Thin cables run down an open channel in the back of a lifting mast. The upper stretch of this channel needs a lid.

- Channel: 12 mm opening between two lips, each 4 mm deep; 14 mm wide behind them.
- The nearest cable lies 9 mm below the mast's back.
- The lid starts at the mast's top, under the head plate. A control box, whose upper edge is 595 mm lower, must hide its lower end.
- That box stands only 1 mm off the mast's back.
- The lid must go on and come off without tools, and must not slip down in years of jolting, though nothing supports it from below.

We need 200 a year.

A lid with one section along its whole length is best extruded and sawn. PVC is springy enough to snap in and costs little. I cut it to 602 mm, so the lower end disappears 7 mm behind the control box.

The face is 15.9 mm wide and covers the opening by about 2 mm on each side. It stands 0.8 mm proud, which still passes under the box. Two legs, about 1 mm thick, reach 6.6 mm into the channel and stay clear of the cables. Their barbs catch 0.4 mm behind the lips once the legs are in place, and sloping tips lead them in.

Barbs alone would let the lid slide down. The legs are therefore splayed so that the lips press each one in by 0.2 mm, and this steady grip holds the lid's small weight by friction.

The lid also comes off by hand. If the barbs' upper faces were square to the pull, pulling wouldn't press the legs in, and the lid would have to be pried off. These faces therefore slope, from 4.1 mm deep at the leg to 5.1 mm deep at the barb's edge. The flat face alone gives fingers nothing to hold, so each lid is drilled after sawing: a 3 mm hole in the middle of its face, 10 mm below the upper end, takes a loop of 1.5 mm cord, knotted behind it. A pull on the loop frees the upper end first, and the lower end then slides up from behind the control box.

The part in build123d (millimetres):

```python
"""Upper duct cover."""

from build123d import *

MAST_TOP = 1770
DUCT_W = 14
DUCT_LIP = 4
DUCT_OUTLET = (1082, 1168)
DUCT_GRIP = 0.2  # of the covers' legs on the duct's lips, a side
CORD_HOLE, CORD_DOWN = 3, 10  # for the loop of cord to pull by, and how far below the upper end


def outline(*corners):
    """A flat face through corners (u, v) or (u, v, radius)."""
    with BuildSketch() as sketch:
        Polygon(*[corner[:2] for corner in corners], align=None)
        for u, v, *radius in corners:
            if radius:
                fillet(sketch.vertices().sort_by_distance((u, v, 0))[0], radius[0])
    return sketch.sketch


def mirrored(half):
    """The corners of a symmetric outline, from those on its +u side."""
    return [*half, *[(-u, *rest) for u, *rest in reversed(half)]]


def duct_cover_section():
    """Lies on the mast's back, y = 0; two barbed legs catch behind the duct's lips, and spring against them so that it can't slide down. The barbs' upper faces slope, so that a pull presses the legs in. Drawn unsprung."""
    x, barb, grip = DUCT_W / 2 - 1.05, -DUCT_LIP - 0.1, DUCT_W / 2 - 1 + DUCT_GRIP
    return outline(*mirrored([(x + 2, 0.8), (x + 2, 0), (x, 0), (grip, barb), (x + 0.65, barb - 1), (x - 0.2, barb - 2.5), (x - 1, barb - 2.5), (x - 1, -0.4)]))


length = MAST_TOP - DUCT_OUTLET[1]

with BuildPart() as cover:
    extrude(duct_cover_section(), length)
    with Locations((0, 0, length - CORD_DOWN)):
        Cylinder(CORD_HOLE / 2, 4, rotation=(90, 0, 0), mode=Mode.SUBTRACT)

result = cover.part
```
